A mobile robot charges through two bare contacts on its nose, one 109 mm and one 131 mm above the floor, and this is the piece that the dock's sprung nose touches. The dock feeds 12 A and may meet the robot 25 mm to either side and 4 mm too high or low. Each contact lies on a flat insulating block, in a common window 92 mm wide and 48 mm high, and may stand up to 8 mm off the block. The wire is connected behind the block, which is 30 mm thick. Contacts are wiped at every docking, in dry indoor air. Allow for 100 a year.

The two heights are 22 mm apart. Strips 12 mm high cover the 4 mm error and still leave 10 mm of air between the poles. A length of 72 mm reaches 36 mm to each side, past the 25 mm error. The ends are full rounds, so no corner catches the dock's nose.

Brass C260 is laser cut from 6 mm sheet and nickel plated against tarnish. Current does not set the thickness: over 44 mm of a 72 mm² section, 12 A loses only a few milliwatts. The thread does. Two M4 holes, 44 mm apart, go through the 6 mm and take brass studs from behind, so no screw head lies where the dock slides. One stud can also carry the current through the block to the wire.

The part in CadQuery (millimetres):

```python
"""Contact strip, drawn lying flat: z = 0 is its back, on the block, +z points at the dock, and y is upright on the robot."""

import cadquery as cq

BOTH = (1, -1)
CONTACT_SIZE = (72, 12)
CONTACT_HOLES = 44
CONTACT_SHEET = 6

result = (
    cq.Workplane("XY")
    .slot2D(*CONTACT_SIZE)
    .extrude(CONTACT_SHEET)
    .faces(">Z")
    .workplane(origin=(0, 0, CONTACT_SHEET))
    .pushPoints([(s * CONTACT_HOLES / 2, 0) for s in BOTH])
    .hole(4)
)
```
